A flat interlock slide, 3 mm thick, runs to and fro above a steel shelf, and this piece carries, guides and stops it. Measured from the shelf's upper face, the slide's underside must run at 17 mm; its slot is 8.4 mm wide and 44.5 mm long and must allow 36.5 mm of travel, and the shelf has a 5.5 mm hole on the axis. A spring drives the slide against one end of its slot with up to 14 N, a barred slide can press about 400 N sideways on the piece, the slide must stay free when everything is tight, the place is dry and indoors, and 2,000 are wanted each year.

The slot less the travel leaves 8 mm, and that is the journal's diameter; it has 0.4 mm of play in the slot's width. Below it the post widens to 14 mm, so the slide rests on a shoulder 17 mm above the shelf with nearly 3 mm of bearing on each side of the slot.

The journal is 3.5 mm high for a 3 mm slide. An M5 screw through the 5.3 mm bore clamps the post between the shelf and a flange nut on top. However hard that is tightened, the slide keeps 0.5 mm of end play. The journal's wall is 1.35 mm, ample for the spring's 14 N. A barred slide's 400 N, 18.5 mm above the shelf, bends the 14 mm body with only about 28 MPa.

All of this is round and concentric, so it is turned from free-cutting bar in one piece, where a tube with a separate sleeve would add a part and a tolerance. The journal's top edge has a 0.3 mm chamfer to enter the slot. Zinc plating is enough indoors.

The part in CadQuery (millimetres):

```python
"""Guide post."""

import cadquery as cq

HEAVY = 3
EDGE = 0.3  # chamfer of turned pieces
POST_D, POST_H, POST_BORE = 14, 17, 5.3  # the body's diameter and height, and the bore
JOURNAL_D = 8
JOURNAL_H = HEAVY + 0.5

height = POST_H

bore, r, top = POST_BORE / 2, JOURNAL_D / 2, height + JOURNAL_H

# A half section (r, z), revolved about z.
result = (
    cq.Workplane("XZ")
    .polyline([(bore, 0), (POST_D / 2, 0), (POST_D / 2, height), (r, height), (r, top - EDGE), (r - EDGE, top), (bore, top)])
    .close()
    .revolve(360, (0, 0, 0), (0, 1, 0))
)
```
